Older users set the strength of a walking aid by turning this part at the hip, mostly without looking. From the end of the housing's neck, positive outward, the neck is round and 30 mm in diameter back to −13 mm. A 6 mm knurled steel stem on its axis ends at +0.2 mm and is tapped M3. Inside the neck there is free room round the stem, 17 mm across, back to a wall at −5.7 mm. A sprung 3 mm ball, 11.3 mm off the axis, can stand out to +1.0 mm and must click eight times a turn. Turning takes up to 0.32 N·m, and a rough user may apply 1.5 N·m. Expect rain, sweat, cold and knocks. Make 40,000 a year.

Turning needs 0.32 N·m, so at 36 mm across the fingers push with 0.32/0.018 = 18 N at the rim. Forty fine grooves give wet fingers a hold. I mould it in PA6, which is tough enough for knocks and for a press fit on a knurl.

The knob is a cap 15 mm high that reaches back over the neck, so the joint is covered and little length is added. Its ceiling is 2.2 mm thick and clears the neck's end by 0.5 mm. Eight dimples in it, 0.5 mm deep, take the ball.

An 11 mm hub goes down into the neck to gain grip on the stem. Its 5.7 mm bore presses on the knurl over about 5 mm, and a countersunk M3 screw through the top keeps it there. The rough user sets the bore: 1.5 N·m is 1.5/0.003 = 500 N at the knurl, and in a 5.92 mm bore some 31 teeth at 0.6 mm pitch, biting 0.04 mm deep over 4.9 mm, would bear on the PA6 with 500/(31 × 0.04 × 4.9) = 82 MPa. Wet PA6 yields near 45 MPa and the screw's clamp creeps away, so that knob would slip. In the 5.7 mm bore the teeth bite 0.15 mm deep and bear with 500/(31 × 0.15 × 4.9) = 22 MPa. Skirt and hub are drafted, so the part leaves a plain two-part mould.

The part in CadQuery (millimetres):

```python
"""Knob."""

import math
import cadquery as cq

WALL = 2.2
DRAFT = 1
NECK_R = 15
KNOB_D, KNOB_H, KNOB_X, KNOB_RIBS = 36, 15, 79, 40
BULKHEAD_X = 82.6
BULKHEAD_T = 3
THRUST_PLATE_T = 1.6
STEM_D = 6
STEM_L = 10.5
KNURL_PRESS = 0.3  # on the diameter: the knurl's teeth bite half of it into the bore
KNOB_HUB_D = 11
BALL_D, DETENT_R, DETENT_CLICKS, DETENT_DEPTH = 3, 11.3, 8, 0.5
M3_CLEARANCE, COUNTERSINK_D = 3.4, 6.8  # for ISO 10642 M3 heads
KNOB_CEILING = KNOB_X + KNOB_H - WALL
BALL_X = KNOB_CEILING + DETENT_DEPTH - BALL_D / 2
THRUST_X = BULKHEAD_X - THRUST_PLATE_T


def knob_blank():
    """Z is 0 at the skirt's rim, 12.3 mm behind the neck's end. KNOB_CEILING and the sizes ending in _X count from the hip's pivot, 79 mm behind the rim."""
    blank = cq.Solid.makeCone(KNOB_D / 2, KNOB_D / 2 - KNOB_H * math.tan(math.radians(DRAFT)), KNOB_H)
    groove = cq.Solid.makeCone(0.8, 1.05, KNOB_H)
    grooves = (
        cq.Workplane("XY", origin=(0, 0, 1))
        .polarArray(KNOB_D / 2 + 0.3, 0, 360, KNOB_RIBS)
        .eachpoint(lambda loc: groove.moved(loc), True, combine=False)
    )
    countersink_h = (COUNTERSINK_D - M3_CLEARANCE) / 2
    countersink = cq.Solid.makeCone(M3_CLEARANCE / 2, COUNTERSINK_D / 2, countersink_h, pnt=cq.Vector(0, 0, KNOB_H - countersink_h))
    return (
        cq.Workplane(obj=blank)
        .faces(">Z")
        .edges()
        .fillet(2)
        .cut(grooves)
        .cut(cq.Workplane(obj=countersink))  # a screw draws the knob onto its knurl and keeps it there
    )


def knob_room():
    ceiling, hub_face, stem_end = KNOB_CEILING - KNOB_X, BULKHEAD_X + BULKHEAD_T + 0.6 - KNOB_X, THRUST_X + STEM_L - KNOB_X
    bore = (STEM_D - KNURL_PRESS) / 2
    balls = (
        cq.Workplane("XY", origin=(0, 0, BALL_X - KNOB_X))
        .polarArray(DETENT_R, 0, 360, DETENT_CLICKS)
        .sphere(BALL_D / 2, direct=(0, -1, 0), combine=False)
    )
    return (
        cq.Workplane("XZ")
        .polyline([
            (0, 0), (NECK_R + 0.7, 0), (NECK_R + 0.4, ceiling), (KNOB_HUB_D / 2 + 0.1, ceiling), (KNOB_HUB_D / 2, hub_face), (bore + 0.4, hub_face),
            (bore, hub_face + 0.4), (bore, stem_end), (M3_CLEARANCE / 2, stem_end), (M3_CLEARANCE / 2, KNOB_H), (0, KNOB_H),
        ])
        .close()
        .revolve(360, (0, 0, 0), (0, 1, 0))
        .union(balls)
    )


result = knob_blank().cut(knob_room())
```
